- Cushions the end of a camera boom's up and down travel.
- Each pad lies on the sloping top of a metal rib. The slope is 40 mm long and 19 mm wide.
- The boom's flat aluminium underside comes down parallel to the slope. The rib's height will be cut to suit the pad, up to 10 mm thick.
- Two pads meet the boom together at each end of travel, 130 mm from the pivot at one end and 226 mm at the other.
- The drive can push with 433 N m, so the worst pad takes 433 / 0.13 / 2 = 1.7 kN.
- Contact is rare and slow. The pad must not mark the boom.
- 160 a year.

The load is 1.7 kN on whatever area the slope allows. A pad of 36 × 19 mm with rounded corners gives 676 mm², so the pressure is 2.5 MPa. Rubber takes that for short, rare contacts. At the other end of travel the longer lever brings it down to 1.4 MPa.

The pad uses the slope's full width and stops 2 mm short of each end, which leaves room to place it by eye when it is glued.

A thickness of 6 mm gives some cushion without letting the pad bulge far over the rib's sides. The corners are rounded to 3 mm, because a sharp corner is where a glued pad starts to peel.

Laser cutting from sheet needs no tool, and all four pads are alike.

The model, in CadQuery:

```python
"""Stop pad."""

import cadquery as cq

PAD_SIZE = (36, 19, 6)

result = (
    cq.Workplane("XY")
    .box(*PAD_SIZE, centered=(True, True, False))
    .edges("|Z")
    .fillet(3)
)
```
